This piece is the span of a robot's upper arm, between the shoulder and elbow fittings. The fittings' shoulders face each other 350 mm apart and are 114 mm across; the outside should run on flush from them. From each shoulder a round plug of 104.8 mm diameter reaches 30 mm inward, and it will be bonded. Supply leads pass through the middle. With the arm stretched level and fully loaded, bending is about 310 N m at the shoulder axis and 135 N m at the elbow axis, which lie 595 mm apart. Sag at the tool matters more than strength, and so does mass, since two people lift the arm. We build 500 arms a year with one each.

Sag and mass point to a wide, thin aluminium tube. Stock 6061 tube of 114 × 5 mm is sawn to 350 mm. It matches the shoulders outside without a cut along its length.

The raw bore of 104 mm is too small for the plugs, and drawn tube is not true enough for an even bond. Each end is therefore bored to 105 mm, which leaves 0.1 mm of adhesive all round. The boring is 31 mm deep, so a plug meets its shoulder before it reaches the step. A 0.5 mm chamfer leads it in.

The bored ends are the weakest section, with a modulus of 40,800 mm³. Even the full 310 N m gives only 7.6 MPa there. The wall is thus set by stiffness. Boring the whole length would save 0.13 kg, but take 9% off the bending stiffness between the bored ends, so the raw bore stays there.

CAD program (OpenSCAD, mm):

```openscad
// Upper arm tube.

$fn = 192;

UPPER_ARM = 595;  // J2 to J3
LAP = 30;
LAP_BORING = 1;
LEAD_IN = 0.5;

port = 78.5;
UPPER_TUBE_D = 114;
FLARE_L = 44;
UPPER_TUBE_WALL = 5;
UPPER_TUBE_L = UPPER_ARM - 2 * (port + FLARE_L);

function lap_bore(d, wall) = d - 2 * wall + LAP_BORING;

module arm_tube_section(d, wall, length) {
    seat = lap_bore(d, wall);
    raw = d - 2 * wall;
    deep = LAP + 1;
    polygon([
        [d / 2, 0],
        [d / 2, length],
        [seat / 2 + LEAD_IN, length],
        [seat / 2, length - LEAD_IN],
        [seat / 2, length - deep],
        [raw / 2, length - deep],
        [raw / 2, deep],
        [seat / 2, deep],
        [seat / 2, LEAD_IN],
        [seat / 2 + LEAD_IN, 0]
    ]);
}

rotate_extrude()
    arm_tube_section(UPPER_TUBE_D, UPPER_TUBE_WALL, UPPER_TUBE_L);
```
